- Moves the air in a small robot vacuum: about 10 mbar at 14,000 rpm, from a motor that gives 5 mN m.
- Datum: the inner floor of the scroll.
- The motor's knurled shaft, 2.3 mm, comes down from above and ends 2.1 mm over the floor.
- The scroll's wall is 30.2 mm from the shaft at its nearest and 39.8 mm at its widest.
- A ring with a 21 mm eye will be welded onto the blades by ultrasound, its underside 7.1 mm over the floor. A lip of radius 27.7 mm on the ring has to find its centre on the blades.
- Seen from the motor it turns anticlockwise.
- The air is filtered, at room temperature.
- 60,000 a year.

Pressure comes from tip speed. At 56 mm across and 14,000 rpm the rim runs at 41 m/s: ideally 1.2 × 41² = 2.0 kPa, and half of that is the 10 mbar wanted. The nearest wall is then still 2.2 mm away. Spin loads are small, 1,050 × 41² = 1.8 MPa, so moulded ABS is enough, and it welds well.

The back plate is 1.2 mm thick and runs 0.7 mm above the floor. Nine blades, 5.2 mm high and 1.2 mm thick, start just outside the eye and sweep back 68° against the rotation, which keeps the motor's load moderate. Their tips reach a radius of 27.75 mm at the foot, of which the draft leaves 27.67 mm at the ring's lip, so the ring has 0.03 mm of play. With tips 0.15 mm shorter it could sit 0.18 mm off centre, and its 2.8 g would then shake the motor with 0.0028 × 0.00018 × 1,466² = 1.1 N; 0.03 mm gives 0.2 N. Ultrasound needs an edge that melts first, which flat tops would lack: each blade has a sharp ridge along its top, 0.5 mm wide and 0.25 mm high. Its melt spreads over the blade's top as a film of 0.06 mm, which hardly lifts the ring.

The hub is pressed on the shaft over 7.2 mm. Its 2.28 mm bore is blind, and the shaft's end meets the floor of the bore, which sets the height without a gauge. A sprue under the hub fills all blades evenly.

CAD program (build123d, mm):

```python
"""Impeller. z = 0 is the underside of the back plate, 0.7 mm over the scroll's floor, and the motor is above.
IMPELLER_Z and FAN_MOTOR_Z are the heights of that underside and of the motor's face over the floor that the robot stands on."""

import math
from build123d import *

DRAFT = 0.8
LEAD_IN = 0.4  # at the mouths of bores that take a pin, shaft or bush
IMPELLER_D, IMPELLER_Z, BLADE_H, BLADES, EYE_D = 56, 19.1, 5.2, 9, 21
FAN_MOTOR_Z = 34.5
FAN_SHAFT = (2.3, 14)


def polar(r, angle, at=(0, 0)):
    return at[0] + r * math.cos(math.radians(angle)), at[1] + r * math.sin(math.radians(angle))


def disc(x, y, d):
    with BuildSketch() as sketch:
        with Locations((x, y)):
            Circle(d / 2)
    return sketch.sketch


def outline(corners, inset=0):
    """A polygon through corners (x, y, radius), moved inward by inset."""
    points = [Vector(c[0], c[1]) for c in corners]
    hand = math.copysign(1, sum(a.cross(b).Z for a, b in zip(points, points[1:] + points[:1])))
    stops = []
    for k, corner in enumerate(corners):
        a, b = (points[k] - points[k - 1]).normalized(), (points[(k + 1) % len(points)] - points[k]).normalized()
        turn = math.atan2(a.cross(b).Z, a.dot(b))
        at = points[k] + Vector(-a.Y - b.Y, a.X + b.X) * (hand * inset / (1 + a.dot(b)))
        radius = corner[2] - math.copysign(1, turn * hand) * inset if len(corner) > 2 and corner[2] else 0
        run = radius * math.tan(abs(turn) / 2)
        stops.append((at - a * run, at + (b - a).normalized() * radius * (1 / math.cos(turn / 2) - 1), at + b * run) if radius > 0.3 else (at,))
    with BuildSketch() as sketch:
        with BuildLine():
            for before, stop in zip(stops[-1:] + stops, stops):
                Line(before[-1], stop[0])
                if len(stop) > 1:
                    ThreePointArc(*stop)
        make_face()
    return sketch.sketch


def prism(sketch, z0, z1, angle=DRAFT):
    """A sketch at z0 drawn out to z1, narrowing by the draft angle; a negative angle widens it."""
    with BuildPart() as solid:
        extrude(Pos(0, 0, z0) * sketch, amount=abs(z1 - z0), dir=(0, 0, z1 - z0))
        if angle:
            draft([face for face in solid.faces() if abs(face.normal_at().Z) < 0.5], Plane((0, 0, z0), z_dir=(0, 0, z1 - z0)), angle)
    return solid.part


def place(solids, mode=Mode.ADD, twice=False):
    """Adds solids to the piece being built; twice: with their mirror images."""
    solids = solids if isinstance(solids, list) else [solids]
    add(solids + [solid.mirror(Plane.YZ) for solid in solids if twice], mode=mode)


def pad(sketches, z0, z1, angle=DRAFT, twice=False, mode=Mode.ADD):
    place([prism(sketch, z0, z1, angle) for sketch in (sketches if isinstance(sketches, list) else [sketches])], mode, twice)


def pocket(sketches, z0, z1, angle=DRAFT, twice=False):
    pad(sketches, z0, z1, angle, twice, Mode.SUBTRACT)


def turned(corners, at=(0, 0), inset=0, start=0, sweep=360):
    """A section (radius, z) revolved about an upright axis."""
    with BuildPart() as solid:
        revolve(Rot(0, 0, start) * (Plane.XZ * outline(corners, inset)), Axis.Z, sweep)
    return Pos(*at) * solid.part


def lead_in(at, d, z, way, size=LEAD_IN):
    """Chamfers the mouth of a bore at the height z; way is +1 where the bore opens upward."""
    add(turned([(0, z - way * (size + 0.2)), (d / 2 - 0.2, z - way * (size + 0.2)), (d / 2 + size + 0.05, z + way * 0.05), (0, z + way * 0.05)], at), mode=Mode.SUBTRACT)


r, back = IMPELLER_D / 2, 1.2
with BuildSketch() as blade:
    with BuildLine():
        path = ThreePointArc(polar(EYE_D / 2 + 1, 0), polar(19, -38), polar(r - 0.85, -68))  # the drafted tips centre the ring's lip, with 0.03 of play
    SlotArc(path, 1.2)
with BuildPart() as impeller:
    add(turned([(0, 0), (r, 0), (r, back), (5, back), (3.1, back + 2), (2.9, 9), (0, 9)]))
    pad([Rot(0, 0, 360 * k / BLADES) * blade.sketch for k in range(BLADES)], back, back + BLADE_H, 1)
    # A sharp ridge along the top of each blade melts first when the ring is welded on
    arc, top = path.edge(), back + BLADE_H
    middle, bend = arc.arc_center, arc.radius
    start, end = sorted(math.degrees(math.atan2(at.Y - middle.Y, at.X - middle.X)) for at in (arc @ 0, arc @ 1))
    ridge = turned([(bend - 0.25, top), (bend + 0.25, top), (bend, top + 0.25)], (middle.X, middle.Y), start=start, sweep=end - start)
    place([Rot(0, 0, 360 * k / BLADES) * ridge for k in range(BLADES)])
    pocket(disc(0, 0, FAN_SHAFT[0] - 0.02), 11, FAN_MOTOR_Z - FAN_SHAFT[1] - IMPELLER_Z, 0)  # pressed on until the shaft meets the bore's floor
    lead_in((0, 0), FAN_SHAFT[0], 9, 1)

result = impeller.part
```
